A small fan cools the transformer in an induction heater's handpiece. We need the duct that leads its air forward into the core's two windows. Distances run rearward from the core's rear face, on the handpiece's axis.

- Core windows: together 58 mm wide and 37 high.
- Winding: 46.5 x 36.6 mm, reaching back 13.3 mm, its upright corners rounded to a 10 mm radius.
- Rubber collar on the core: a 63 x 54 mm opening, reaching back 4 mm.
- Shell stops: one each side, 31 mm high, inner edges 29.5 mm from the axis, from 4.35 to 6.15 mm back. They may carry the duct.
- Fan: 50 mm square, front face at 17 mm, 47.2 mm bore, four 4.3 mm holes on a 40 mm square.
- Two splices, 5.5 mm thick, lie across the duct 21.5 mm below the axis, 6.9 and 12.5 mm back. Their wires leave at one side.

The shell is 89 x 62 mm inside, and the fan draws its air from round the duct. In a fall the core may move back about 2.3 mm and must not strike it. The winding may reach 100 °C. Quantity: 3,000 a year.

Without a duct, the fan's air would turn back round the core instead of passing through it. I mould a shallow box in PBT-GF30 V0, which resists flame and bears the winding's 100 °C with 1.5 mm walls.

Its open rim is 63 x 54 mm and enters the rubber collar by 1.5 mm, which closes most of the joint. Inside, 60 mm of width spans both core windows. Outside, up to 13 mm stays free on each side for air on its way to the fan.

The duct is 14.5 mm long, from the fan's face to 2.5 mm behind the core, so a core that moves 2.3 mm doesn't reach it. Notches 3.75 mm deep in both sides straddle the shell's stops, and these carry the duct instead of the core.

The rear wall has a 47.2 mm mouth to match the fan, and clears the winding's rounded corners by about 2.5 mm; the winding's flat back faces the open mouth. Four tapered pegs locate the fan without screws. A 5.5 mm slot in one side, open at the rim, lets the duct slide on over wires that are already spliced. All of it draws along one axis.

CAD program (OpenSCAD, mm):

```openscad
// Air duct. z = 0 is its open rim, 2.5 mm behind the core's rear face; z runs rearward to the fan, and y up.
// HAND_FAN_X, CORE_X and STOP_X count rearward from the handpiece's nose, where the core's rear face is at 220.

$fn = 96;
eps = 0.01;

SIDES = [-1, 1];
HAND_FAN_PITCH = 40;
HAND_FAN_BORE = 47.2;
DRAFT = 1;
ROOT_R = 0.8;
WEB_T = 1.8;
PLAY = 0.1;
STOP_H = 31;
// on each side, for sintered and bought sizes
CORE_PLAY = 0.35;
FAN_PLAY = 0.2;
CUSHION_T = 4;
HAND_FAN_X = 237;
// leads the fan's air through the core's windows, and on to the nose
DUCT_W = 63;
DUCT_H = 54;
DUCT_WALL = 1.5;
DUCT_PEG_D = 4;
DUCT_PEG_H = 3;
DUCT_GAP = 2.5;  // the duct rests on the rear stop, and the core never reaches it
CORE_X = 197.5;
CORE_T = 45;
SPLICE_Z = 21.5;
SPLICE_D = 5.5;
STOP_X = [for (s = SIDES) CORE_X + s * (CORE_T / 2 + CUSHION_T + CORE_PLAY + WEB_T / 2)];  // front, rear
DUCT_L = HAND_FAN_X - CORE_X - CORE_T / 2 - DUCT_GAP;

// A drafted block with upright corners of radius r at its foot, and its top edge rounded by top_r.
module rounded_block(w, d, h, r, top_r) {
    steps = 16;
    arc_x = r - (h - top_r) * tan(DRAFT) - top_r / cos(DRAFT);
    hull()
        for (x = SIDES, y = SIDES)
            translate([x * (w / 2 - r), y * (d / 2 - r), 0])
                rotate_extrude()
                    polygon(concat(
                        [[0, 0], [r, 0]],
                        [for (i = [0:steps])
                            let (a = DRAFT + (90 - DRAFT) * i / steps)
                            [arc_x + top_r * cos(a), h - top_r + top_r * sin(a)]],
                        [[0, h]]
                    ));
}

// A drafted block with sharp edges.
module block(w, d, h) {
    inset = 2 * h * tan(DRAFT);
    linear_extrude(height = h, scale = [(w - inset) / w, (d - inset) / d])
        square([w, d], center = true);
}

// What the duct leaves free: its inside, the fan's mouth, a slot for the spliced wires, and notches for the shell's stops.
module duct_room() {
    translate([0, 0, -eps]) {
        rounded_block(DUCT_W - 2 * DUCT_WALL, DUCT_H - 2 * DUCT_WALL,
                      DUCT_L - DUCT_WALL + eps, DUCT_WALL, ROOT_R);
        cylinder(h = DUCT_L + 2 * eps, d = HAND_FAN_BORE, $fn = 192);
        translate([-DUCT_W / 2, -SPLICE_Z, 0])
            block(4 * DUCT_WALL + SPLICE_D, SPLICE_D, DUCT_L - DUCT_WALL - ROOT_R / 2 + eps);
        block(DUCT_W + 2 * DUCT_WALL, STOP_H + 2 * FAN_PLAY,
              STOP_X[1] + WEB_T / 2 + PLAY - HAND_FAN_X + DUCT_L + eps);
    }
}

module duct() {
    difference() {
        union() {
            rounded_block(DUCT_W, DUCT_H, DUCT_L, 2 * DUCT_WALL, DUCT_WALL);
            // pegs for the fan
            for (x = SIDES, y = SIDES)
                translate([x * HAND_FAN_PITCH / 2, y * HAND_FAN_PITCH / 2, DUCT_L - eps])
                    cylinder(h = DUCT_PEG_H + eps, r1 = DUCT_PEG_D / 2, r2 = DUCT_PEG_D / 2 - PLAY);
        }
        duct_room();
    }
}

duct();
```
